Behind the swinging stone plate of a fireplace, a fixed piece closes the rest of the well and holds the plate's hinges. 200 a year are required.

Datum: the hinge line, at the middle of its length.
- The well ends at ±855 mm, and its rear edge is 45 mm behind the line.
- A ledge under the rear edge reaches from 29 to 45 mm behind the line. It has M4 threads 37 mm behind, in pairs 40 mm apart, centred on 0 and ±575 mm.
- Three hinges at the same places: knuckles 60 mm long and 8 mm in diameter, leaves below the sheet, M4 studs 13 mm behind the line and 40 mm apart.
- The plate weighs 6.3 kg. Each hinge also brakes with 1.5 N·m.
- Warm mist from below. The piece must unscrew from above.

The piece is a narrow cantilever: screwed down at the rear, it carries the hinges 29 mm out from the ledge. The load at one hinge is its brake torque plus a third of the plate's weight, 1,500 + 21 x 29 = 2,100 N·mm. Over only the hinge's 60 mm width, 2 mm sheet sees about 53 MPa, so 2 mm S235 is enough without a fold.

It is laser cut flat, 1707 mm long and 42.5 mm wide, running from 1 mm to 43.5 mm behind the hinge line. That leaves 1.5 mm of play to the well. Three notches, 62 mm long, clear the knuckles.

The six stud holes are 4 mm. The six screw holes are 5 mm, to take up scatter between sheet and tapped ledge. Powder coating protects it from the mist, with the studs masked.

CAD program (FreeCAD, mm):

```python
"""Media strip. Y runs rearward from the hinge line; z = 0 is the sheet's underside, 2.8 mm below that line."""

import FreeCAD as App
import Part
from FreeCAD import Vector

SHEET = 2
WELL_L = 1710
WELL_W = 274
PLATE_PLAY = 1.5
LEDGE_Y = 129
HINGE_X = 575
HINGE_Y = 92
SEAM = 2
HINGES_X, MEDIA_SCREW_PITCH = (-HINGE_X, 0, HINGE_X), 40
MEDIA_SCREWS_X = [x + s * MEDIA_SCREW_PITCH / 2 for x in HINGES_X for s in (-1, 1)]
HINGE_L = 60
KNUCKLE = 8
HINGE_STUD_Y = 13
DOOR_L = WELL_L - 2 * PLATE_PLAY
DOOR_EDGE = WELL_W / 2 - PLATE_PLAY
M4_CLEAR = 4.5
edge = DOOR_EDGE - HINGE_Y

seam = SEAM / 2
strip = Part.makeBox(DOOR_L, edge - seam, SHEET, Vector(-DOOR_L / 2, seam, 0))

notch_l = HINGE_L + SEAM
notch_w = KNUCKLE + SEAM
cuts = [
    Part.makeBox(notch_l, notch_w, SHEET, Vector(x - notch_l / 2, -notch_w / 2, 0))
    for x in HINGES_X
]
for x in MEDIA_SCREWS_X:
    cuts.append(Part.makeCylinder(2, SHEET, Vector(x, HINGE_STUD_Y, 0)))
    cuts.append(Part.makeCylinder((M4_CLEAR + 0.5) / 2, SHEET, Vector(x, LEDGE_Y - HINGE_Y, 0)))

result = strip.cut(cuts)
Part.show(result)
```
